Design the rear closure of a small air cylinder, which is also its mount and its air inlet. Datum: the end face of the barrel, with depths measured into it.

- Barrel, 20 mm outside: lead-in narrowing from 18.9 to 18.2 mm over the first 1 mm, O-ring seat 18.2 mm from 1 to 2.6 mm, M18 x 0.75 female thread from 2.6 to 7 mm. The O-ring is 16.5 x 1 mm.
- The piston rests on the cap at 7 mm depth. Its flat rear face is 14.4 mm across. It must start at 2.5 bar against 20 N, even if the faces seal.
- Behind the barrel, a 20 mm extension tube takes an M17 x 1 male thread on an 8 mm long spigot. At most 6 mm may separate tube and barrel, and a thin 17 mm spanner, up to 3.5 mm thick, must fit there.
- An M5 air fitting enters on the axis from the rear.
- A flow restrictor goes in through that port: body 3.03 x 3 mm, head 4 x 1 mm.
- Pressure up to 8 bar. Yearly need: 2,000.

Everything here except the spanner flats is round and on one axis, so the cap is turned from 6061-T6 bar and the hexagon milled afterwards.

The 17 mm hexagon is 4 mm high and a 1 mm flange meets the barrel, 5 mm in all. The hexagon's corners are 19.6 mm across, so they stay within the 20 mm outline.

An undercut behind the M17 thread lets the extension tube seat against the hexagon's six corners. On the plug, a 1 mm pilot keeps the O-ring beyond the start of its seat, and the O-ring's groove also relieves the thread.

The M5 thread is 6 mm deep. Behind it a 4.2 mm bore stops at a shoulder for the restrictor's head, with a 3 mm reamed seat beyond.

That seat opens into a chamber 12 mm across and 7 mm deep. At 2.5 bar its 113 mm² lifts the piston with 28 N, against the 20 N that holds it.

CAD program (build123d, mm):

```python
"""Rear cap. The rear face is z = 0; the barrel's end face is z = 13, and depths into the barrel run toward +z."""

from build123d import *

SPIGOT_L = 8
BARREL_Z = 13
BARREL_D = 20
END_THREAD_D = 18
PLUG_L = 7  # how far the cap reaches into the barrel
PLUG_CHAMFER = 0.6
GASKET_GROOVE_D, GASKET_GROOVE_W = 16.6, 1.4  # also the thread's relief
GASKET_SEAT_D = 18.2
SEAL_LEAD_L = 1
PILOT_D = GASKET_SEAT_D - 0.1  # centres a plug, and keeps its gasket beyond the lead-in
EDGE = 0.2  # broken edges
MOUNT_D = 17
MOUNT_CHAMFER = 0.8
UNDERCUT_D, UNDERCUT_W = 15.4, 1.5
FLATS = 17  # for a 17 mm spanner
FLANGE_T = 1
FLATS_CHAMFER = 0.5
PORT_D = 5
PORT_L = 6
PORT_DRILL_D, PORT_DRILL_L = 4.2, 10
PORT_CHAMFER = 0.3
CHAMBER_D, CHAMBER_L = 12, 7  # spreads the air under the piston
JET_SEAT_D = 3  # reamed H7


def half_section(outline):
    """The face in the XZ plane that a turned piece is revolved from; outline is [(radius, z), ...]."""
    with BuildSketch(Plane.XZ) as section:
        with BuildLine():
            Polyline(outline, close=True)
        make_face()
    return section.sketch


def plug_outline(shoulder, way):
    """The cap's plug, from the shoulder to the end face: pilot, gasket groove, thread."""
    thread_start = SEAL_LEAD_L + GASKET_GROOVE_W
    steps = [(PILOT_D / 2, 0), (PILOT_D / 2, SEAL_LEAD_L), (GASKET_GROOVE_D / 2, SEAL_LEAD_L), (GASKET_GROOVE_D / 2, thread_start),
             (END_THREAD_D / 2, thread_start), (END_THREAD_D / 2, PLUG_L - PLUG_CHAMFER), (END_THREAD_D / 2 - PLUG_CHAMFER, PLUG_L)]
    return [(r, shoulder + way * z) for r, z in steps]


def flats_outline():
    with BuildSketch() as outline:
        RegularPolygon(FLATS / 2, 6, major_radius=False, rotation=30)
    return outline.sketch


thread_end, top = SPIGOT_L - UNDERCUT_W, BARREL_Z + PLUG_L
spigot = [(0, 0), (MOUNT_D / 2 - MOUNT_CHAMFER, 0), (MOUNT_D / 2, MOUNT_CHAMFER), (MOUNT_D / 2, thread_end - MOUNT_CHAMFER),
          (UNDERCUT_D / 2, thread_end), (UNDERCUT_D / 2, SPIGOT_L)]
flange = [(BARREL_D / 2 - FLATS_CHAMFER, SPIGOT_L), (BARREL_D / 2, SPIGOT_L + FLATS_CHAMFER),
          (BARREL_D / 2, BARREL_Z - EDGE), (BARREL_D / 2 - EDGE, BARREL_Z)]
with BuildPart() as cap:
    revolve(half_section([*spigot, *flange, *plug_outline(BARREL_Z, 1), (0, top)]), Axis.Z)
    with BuildSketch(Plane.XY.offset(SPIGOT_L)):  # spanner flats
        Circle(BARREL_D)
        add(flats_outline(), mode=Mode.SUBTRACT)
    extrude(amount=BARREL_Z - FLANGE_T - SPIGOT_L, mode=Mode.SUBTRACT)
    with Locations(Plane.XY.reverse()):  # air port, and the restrictor's seat behind it
        CounterSinkHole(PORT_D / 2, PORT_D / 2 + PORT_CHAMFER, PORT_L, 90)
        CounterBoreHole(JET_SEAT_D / 2, PORT_DRILL_D / 2, PORT_DRILL_L)
    with Locations((0, 0, top)):  # air chamber
        Hole(CHAMBER_D / 2, CHAMBER_L)

result = cap.part
```
